Keep the right drive wheel of a powered wheelchair from throwing dirt, and keep sleeves and fingers off the top of its tyre.

Datum: the wheel's axle, and the outer face of the frame beam beside it.
- The tyre is 254 mm in diameter and lies from 26 to 80 mm outside the beam's face. The guard mustn't stand out beyond it, and needs at least 20 mm of air over it.
- The beam's flat face takes two M6 screws: one 123.5 mm ahead of the axle and 109 mm above it, the other 148.4 mm ahead and 127 mm above.
- An M8 screw on a 16 mm washer sits on the same face, 165 mm ahead of the axle and 105 mm above it. The guard must clear it.
- It must cover the tyre's top and reach down behind it.
- It bears its own weight, shaking and a passing push by hand.
- Wet floors and daily wiping. 500 a year.

Two screws close together must hold the whole guard, so it should be light and stiff in one piece. I cut it from 2.5 mm 5052-H32 sheet, which takes a bend of 2.5 mm inside radius; 6061-T6 would tend to crack there. At 500 a year laser and press brake need no tool of their own.

A skirt lies on the beam and takes the screws in 6.6 mm holes. A 90 degree bend carries the top out over the tyre, 74 mm from the beam, so it stays 6 mm inside the tyre's outer face. The air above the tyre is 29.5 mm.

Behind the axle the top is rolled down through 50 degrees at 150 mm radius. There it is free of the skirt, because a joined flange would have to stretch or buckle in rolling. Six slanted slots lighten the top. It is coated black.

A push by hand sets the sheet's thickness. The rolled end is a free strip of 69 x 2.5 mm, with a section modulus of 71.9 mm³. 50 N at its end, 116 mm behind the start of the roll, makes 81 MPa, and 5052-H32 yields at about 193 MPa. The skirt's tail is weaker. Behind the bend it is a free strip 34 mm high, and 50 N sideways, 100 mm behind its root, makes 141 MPa. In 1.5 mm sheet the same pushes would make 216 MPa in the rolled end and 392 MPa in the tail, and in 2 mm the tail would still see 221 MPa.

The top's three free corners are rounded to 10 mm, because square ones would cut a hand or catch a sleeve. For the same reason all cut edges are broken by 0.3 mm in deburring, before coating; the model leaves that out.

The model, in FreeCAD:

```python
"""Mudguard right. The origin is on the floor, 127 mm under the wheel's axle, in the plane of the beam's outer face; x is forward, y up and z outward.
Its skirt lies on the beam at z = 0; the top reaches outward over the tyre and is rolled down behind it."""

import math
import FreeCAD as App
import Part
from FreeCAD import Vector


def polar(r, angle, start=Vector(0, 0, 0)):
    return start + Vector(r * math.cos(math.radians(angle)), r * math.sin(math.radians(angle)), 0)


def step(start, angle, along, across=0):
    """The place that lies along a line at that angle, and across it to the left."""
    return polar(across, angle + 90, polar(along, angle, start))


CLEAR = {3: 3.4, 4: 4.5, 5: 5.5, 6: 6.6, 8: 9}
TYRE_D = 254
AXLE = Vector(0, TYRE_D / 2, 0)
BEAM_ANGLE = 36.5
MUD_SCREWS = [(164, 14), (195, 14)]


def on_beam(along, across=0):
    return step(AXLE, BEAM_ANGLE, along, across)


MUD_TOP, MUD_FRONT, MUD_BEND, MUD_R, MUD_SWEEP, MUD_W, MUD_T, MUD_CORNER = 286, 178, -15, 150, 50, 74, 2.5, 10
MUD_SLOTS, MUD_SLOT, MUD_SLOT_AT = [30 + 26 * k for k in range(6)], (48, 8, 65), 40


def line(a, b):
    return Part.LineSegment(a, b).toShape()


def arc(a, b, c):
    return Part.Arc(a, b, c).toShape()


def rounded(corners):
    """A face through corners (x, y) or (x, y, fillet radius)."""
    points = [Vector(c[0], c[1], 0) for c in corners]
    runs = []
    for k, (p, c) in enumerate(zip(points, corners)):
        if len(c) < 3 or not c[2]:
            runs.append((p, None, p))
            continue
        a, b = (points[k - 1] - p).normalize(), (points[(k + 1) % len(points)] - p).normalize()
        half = a.getAngle(b) / 2
        runs.append((p + a * (c[2] / math.tan(half)), p + (a + b).normalize() * (c[2] / math.sin(half) - c[2]), p + b * (c[2] / math.tan(half))))
    return joined(runs)


def joined(runs):
    edges = []
    for (first, middle, last), following in zip(runs, runs[1:] + runs[:1]):
        if middle is not None:
            edges.append(arc(first, middle, last))
        if (following[0] - last).Length > 1e-6:
            edges.append(line(last, following[0]))
    return Part.Face(Part.Wire(edges))


def walk(start, angle, moves, t):
    """The middle line of a strip t thick: a move is a length, or a bend (degrees to the left, inside radius). Gives the place and heading after each."""
    stations = [(start, angle)]
    for move in moves:
        if isinstance(move, tuple):
            r = math.copysign(move[1] + t / 2, move[0])
            start, angle = step(step(start, angle, 0, r), angle + move[0], 0, -r), angle + move[0]
        else:
            start = polar(move, angle, start)
        stations.append((start, angle))
    return stations


def strip(start, angle, moves, t):
    """The section of a bent strip, as a face."""
    stations, sides = walk(start, angle, moves, t), []
    for side in (-t / 2, t / 2):
        edges = []
        for move, (p, a), (q, b) in zip(moves, stations, stations[1:]):
            if isinstance(move, tuple):
                m, c = walk(p, a, [(move[0] / 2, move[1])], t)[1]
                edges.append(arc(step(p, a, 0, side), step(m, c, 0, side), step(q, b, 0, side)))
            else:
                edges.append(line(step(p, a, 0, side), step(q, b, 0, side)))
        sides.append(edges)
    first, last = [line(step(p, a, 0, -t / 2), step(p, a, 0, t / 2)) for p, a in (stations[0], stations[-1])]
    return Part.Face(Part.Wire(sides[0] + [last] + sides[1][::-1] + [first]))


def slot(length, width, angle, depth):
    """A slot about the origin, turned from x towards z, that goes depth along y."""
    r = width / 2
    a = length / 2 - r
    outline = Part.Wire([
        line(Vector(-a, 0, -r), Vector(a, 0, -r)),
        arc(Vector(a, 0, -r), Vector(a + r, 0, 0), Vector(a, 0, r)),
        line(Vector(a, 0, r), Vector(-a, 0, r)),
        arc(Vector(-a, 0, r), Vector(-a - r, 0, 0), Vector(-a, 0, -r)),
    ])
    return Part.Face(outline).extrude(Vector(0, depth, 0)).rotated(Vector(0, 0, 0), Vector(0, -1, 0), angle)


MUD_CURVE = [MUD_FRONT - MUD_BEND, (MUD_SWEEP, MUD_R)]
MUD_SKIRT = [(MUD_FRONT, MUD_TOP - 2 * MUD_T), (MUD_BEND + 4, MUD_TOP - 2 * MUD_T), (MUD_BEND + 4, MUD_TOP - 8), (-52, MUD_TOP - 8, 120), (-122, 234, 3), (-104, 216, 3), (-50, 244, 100),
             (100, 244, 15), (124, 219, 10), (MUD_FRONT, 258, 8)]

top = strip(Vector(MUD_FRONT, MUD_TOP - MUD_T / 2, 0), 180, MUD_CURVE, MUD_T)
top = top.translated(Vector(0, 0, 2 * MUD_T)).extrude(Vector(0, 0, MUD_W - 2 * MUD_T))
# The top's three free corners. All cut edges are broken by 0.3 in deburring, which isn't drawn
top = top.makeFillet(MUD_CORNER, [e for e in top.Edges if e.Length < MUD_T + 0.01 and (e.CenterOfMass.x < MUD_BEND or e.CenterOfMass.z > MUD_W - 1)])

# The bend's section is drawn in XY, then turned so that x, y and z become y, z and x
bend = strip(Vector(MUD_TOP - 2 * MUD_T, MUD_T / 2, 0), 0, [(90, MUD_T)], MUD_T).extrude(Vector(0, 0, MUD_FRONT - MUD_BEND - 4))
bend.Placement = App.Placement(Vector(MUD_BEND + 4, 0, 0), App.Rotation(Vector(1, 1, 1), 120))

skirt = rounded(MUD_SKIRT).extrude(Vector(0, 0, MUD_T))
guard = top.multiFuse([bend, skirt]).removeSplitter()

cuts = [slot(*MUD_SLOT, MUD_T).translated(Vector(x, MUD_TOP - MUD_T, MUD_SLOT_AT)) for x in MUD_SLOTS]
cuts += [Part.makeCylinder(CLEAR[6] / 2, MUD_T, on_beam(*b)) for b in MUD_SCREWS]
guard = guard.cut(cuts)

result = guard
Part.show(result)
```
